Each side of an underwater bevel gearbox is closed by a part that holds the output shaft's bearing and keeps grease in and gritty water out at 10 m depth. The case offers a 132 mm bore, a face 156 mm across and eight M6 threads on a 143 mm circle, with a 0.5 mm shim on the face; measured outward from the shim, a 30206 taper bearing (62 × 17.25 mm) fills the first 17.25 mm round the 30 mm shaft, and a slinger turning with the shaft has a skirt of 57 mm bore from 29 mm on and a floor at 36. An auger paddle passes 15 mm from the shim outside 67 mm radius, and its edge slopes out to 30 mm at 35 mm radius. The auger can push the bearing outward with 21 kN, and 100 are needed a year.

Bearing, seals and spigot must share one axis, so the part is turned from C45, with spigot, cup seat and inner seal seat cut in one chucking.

A 7 mm spigot with an O-ring centres it in the case. The bearing's cup bears on a shoulder of 54 mm bore: 21,000/729 mm² = 29 MPa. Behind that, 2 mm stay free for the cage. Two 30 × 47 × 7 seals then sit back to back on a thin rib, one against the grease and one against the water, and the 56 mm nose ends 1 mm short of the slinger's floor.

The paddle dictates the outside. The rim is 12 mm thick, 3 mm clear of it, and a cone rises inward along the paddle's slope. Screw heads would be struck, so they are sunk 6 mm deep. Each of the eight M6 carries 2.6 kN, or 130 MPa.

CAD program (CadQuery, mm):

```python
"""Case cover."""

import math
import cadquery as cq

CLEAR = {3: 3.4, 4: 4.5, 5: 5.5, 6: 6.6, 8: 9, 10: 11}
FIT, WIDE_FIT = 0.03, 0.08  # taken off a shaft or spigot that slides in; the second over 120 across
CUP_SEAT = 61.96  # 62 P7, for the cup of a 30206
GROOVE_DEEP = 1.6
GROOVE_W = 2.65
SEAL_W = 7
CASE_R = 78
CASE_BORE = 132
CASE_SCREW_R = 71.5
COVER_T, COVER_RIM, COVER_CONE, COVER_L, COVER_NOSE, COVER_SPIGOT, COVER_SINK = 6, 12, 27, 35, 56, 7, 10.5  # coned, with its screws sunk
COVER_SEAL_D = 47
SLINGER_D = 64
COVER_GROOVE = -5
TAPER_T, TAPER_CUP = 17.25, 14  # 30206
CUP_SHOULDER, CAGE_ROOM = 54, 2  # its abutment: the shoulder's bore, and the room for the cage behind the cup
COVER_RIB = (TAPER_T + CAGE_ROOM + SEAL_W, COVER_L - SEAL_W)  # between a cover's two seals


def polar(r, degrees):
    return r * math.cos(math.radians(degrees)), r * math.sin(math.radians(degrees))


def ring_of(r, count, start=0):
    return [polar(r, start + 360 * k / count) for k in range(count)]


COVER_SCREWS = ring_of(CASE_SCREW_R, 8, 22.5)


def turned(section):
    """A round body about Z from its section, as (diameter, z); a third number chamfers that corner."""
    corners = [cq.Vector(p[0] / 2, p[1]) for p in section]
    points = []
    for k, p in enumerate(section):
        here, neighbours = corners[k], (corners[k - 1], corners[(k + 1) % len(corners)])
        points += [here + (other - here).normalized() * p[2] for other in neighbours] if len(p) > 2 else [here]
    return (
        cq.Workplane("XZ")
        .polyline([(p.x, p.y) for p in points])
        .close()
        .revolve(360, (0, 0, 0), (0, 1, 0))
    )


def ring_groove(d, z, way, fit=FIT):
    """The corners of an O-ring's groove that lies from z upward in a spigot of d, for a section that runs up (1) or down (-1)."""
    return [(d - fit, z), (d - 2 * GROOVE_DEEP, z), (d - 2 * GROOVE_DEEP, z + GROOVE_W), (d - fit, z + GROOVE_W)][::way]


cup, rib, cage = TAPER_T - TAPER_CUP, COVER_RIB, TAPER_T + CAGE_ROOM
# holds a 30206, and two seals back to back on a rib, with grease between them
cover = turned([(CASE_BORE - 14, -COVER_SPIGOT, 0.5), (CASE_BORE - WIDE_FIT, -COVER_SPIGOT, 0.5),
                *ring_groove(CASE_BORE, COVER_GROOVE, 1, WIDE_FIT), (CASE_BORE - WIDE_FIT, 0),
                (2 * CASE_R, 0), (2 * CASE_R, COVER_RIM, 0.5), (CASE_BORE - 1, COVER_RIM), (SLINGER_D + 2, COVER_CONE), (COVER_NOSE, COVER_CONE),
                (COVER_NOSE, COVER_L, 0.5), (COVER_SEAL_D, COVER_L, 0.5), (COVER_SEAL_D, rib[1]), (36, rib[1]), (36, rib[0]), (COVER_SEAL_D, rib[0]),
                (COVER_SEAL_D, cage, 0.5), (CUP_SHOULDER, cage), (CUP_SHOULDER, TAPER_T), (CUP_SEAT, TAPER_T), (CUP_SEAT, cup, 0.5),
                (CASE_BORE - 14, cup)])
cover = (
    cover.copyWorkplane(cq.Workplane("XY", origin=(0, 0, COVER_RIM)))
    .pushPoints(COVER_SCREWS)
    .cboreHole(CLEAR[6], COVER_SINK, COVER_RIM - COVER_T)
)

result = cover
```
